We need the cover that closes the robot's tail below the hood and keeps spray off the electrics. Measure x from the middle, y rearward from the front axle, z from the ground.

- Two frame rails, x = ±70 to ±100, end at y = 720 with their undersides at z = 119. Each has an M6 thread from below at x = ±85, y = 690.
- A bulkhead's rear face is at y = 720. On it, these must stay in reach from behind: a 40 mm switch handle at x = -30, z = 185, out to y = 750; a button at x = 45, z = 185; and a towing eye at x = 10, z = 128 to 164, out to y = 762.
- Release levers at x = ±108 to ±122, ahead of y = 712, are pressed down by hand.
- The hood's lower edge is near z = 200; its inside is at y = 790 in the middle and 774 at x = ±168.
- Wheel guards start at x = ±192.

Loads are knocks and spray only. Ten a year.

This is a light shell with a tab, and at ten a year a tool would not pay. I print it in PA12 with 3 mm walls, then fill and paint it.

The tab is 200 mm wide and lies flat under both rails, with two 6.6 mm holes for the M6 screws. It ends at x = ±100, so the release levers beside it stay free. The shell starts at y = 722, 2 mm behind the bulkhead.

Its rear wall leans out from y = 728 at the floor to about 773 at the top. The top edge at z = 245 stands some 45 mm above the hood's lower edge, inside it, and spray has no straight way in over it. At 168 mm half width it clears the wheel guards by 24.

One window, 140 × 92 mm with 12 mm corners, serves handle, button and towing eye. It spans z = 123 to 215, and the eye reaches out through it.

CAD program (CadQuery, mm):

```python
"""Tail pan."""

import math
import cadquery as cq

SKIN = 3  # printed PA12 wall
FLOOR = 116
PAN_ROWS = ((FLOOR, 150, 728, 20), (119, 160, 739, 26), (132, 165, 751, 30), (180, 167, 768, 34), (250, 168, 773, 34))  # z, half width, rear, corner
PAN_FRONT, PAN_TAB, PAN_WINDOW = 722, 675, (140, 92, 169)  # the window for isolator, reset button and lashing eye: width, height, z
TUBE = 30
RAIL_X = 85
PAN_SCREW_Y = 690
Z = cq.Vector(0, 0, 1)


def even(rows, count):
    """Rows at even steps, on curves that pass through the given ones and never overshoot them."""
    steps = [math.sqrt(math.dist(a, b)) for a, b in zip(rows, rows[1:])]
    rates = [[(v - u) / h for u, v in zip(a, b)] for a, b, h in zip(rows, rows[1:], steps)]
    slopes = [rates[0], *([2 * p * q / (p + q) if p * q > 0 else 0 for p, q in zip(a, b)] for a, b in zip(rates, rates[1:])), rates[-1]]
    out = []
    for i in range(count):
        s, k = i * sum(steps) / (count - 1), 0
        while k < len(steps) - 1 and s > steps[k]:
            s, k = s - steps[k], k + 1
        t, h = s / steps[k], steps[k]
        out.append([(1 + 2 * t) * (1 - t) ** 2 * a + t * (1 - t) ** 2 * h * p + t * t * (3 - 2 * t) * b + t * t * (t - 1) * h * q
                    for a, b, p, q in zip(rows[k], rows[k + 1], slopes[k], slopes[k + 1])])
    return out


def blended(half, z):
    """A closed symmetric outline from the corners (x, y, reach) of its left half, front to rear: four points to each corner and each straight."""
    corners = [*half, *((-x, y, r) for x, y, r in reversed(half))]
    at = [cq.Vector(x, y, z) for x, y, _ in corners]
    ends = [[v + (n - v).normalized() * c[2] for n in (at[k - 1], at[(k + 1) % len(at)])] for k, (v, c) in enumerate(zip(at, corners))]
    points = []
    for k, (v, (a, b)) in enumerate(zip(at, ends)):
        points += [a * (1 - t) ** 2 + v * (2 * t * (1 - t)) + b * (t * t) for t in (0, 0.25, 0.5, 0.75)]
        points += [b + (ends[(k + 1) % len(at)][0] - b) * t for t in (0, 0.25, 0.5, 0.75)]
    return points


def along(a, p, b):
    """The direction of a curve at p, between its neighbours a and b."""
    ratio = (b - p).Length / (p - a).Length
    return (p - a) * ratio + (b - p) * (1 / ratio)


def sections(grid, wall):
    """The outlines of a shell as wires, set in by wall square to its surface. The first row is the rim of its flat face."""
    wires, last = [], len(grid) - 1
    for i, row in enumerate(grid):
        moved = []
        for j, p in enumerate(row):
            if i == 0:
                out = Z * -1
            else:
                up = along(grid[i - 1][j], p, grid[i + 1][j]) if i < last else Z
                out = along(row[j - 1], p, row[(j + 1) % len(row)]).cross(up)
            moved.append(p - out.normalized() * wall)
        moved.append(moved[0])
        wires.append(cq.Wire.assembleEdges(
            [cq.Edge.makeSpline(moved[k:k + 5], parameters=[0, 1, 2, 3, 4]) for k in range(0, len(row), 4)]))
    return wires


def make_tail_pan():
    grid = [blended([(half, PAN_FRONT - 60, 10), (half, rear, corner)], z) for z, half, rear, corner in even(PAN_ROWS, 12)]
    outer, inner = (cq.Workplane(obj=cq.Solid.makeLoft(sections(grid, wall))) for wall in (0, SKIN))
    top = PAN_ROWS[-1][0] - 5
    room = (
        cq.Workplane("XY", origin=(0, PAN_FRONT, FLOOR - 5))
        .box(400, 800 - PAN_FRONT, top - (FLOOR - 5), centered=(True, False, False))
    )
    tab = (
        cq.Workplane("XY", origin=(0, PAN_TAB, FLOOR))
        .box(2 * RAIL_X + TUBE, PAN_FRONT - PAN_TAB, SKIN, centered=(True, False, False))
    )
    window = (
        cq.Workplane("XZ", origin=(0, PAN_FRONT, PAN_WINDOW[2]))
        .rect(*PAN_WINDOW[:2])
        .extrude(-80)
        .edges("|Y")
        .fillet(12)
    )
    holes = (
        cq.Workplane("XY", origin=(0, PAN_SCREW_Y, FLOOR))
        .pushPoints([(RAIL_X, 0), (-RAIL_X, 0)])
        .circle(6.6 / 2)
        .extrude(SKIN)
    )
    return outer.cut(inner).intersect(room).union(tab).cut(window).cut(holes)


result = make_tail_pan()
```
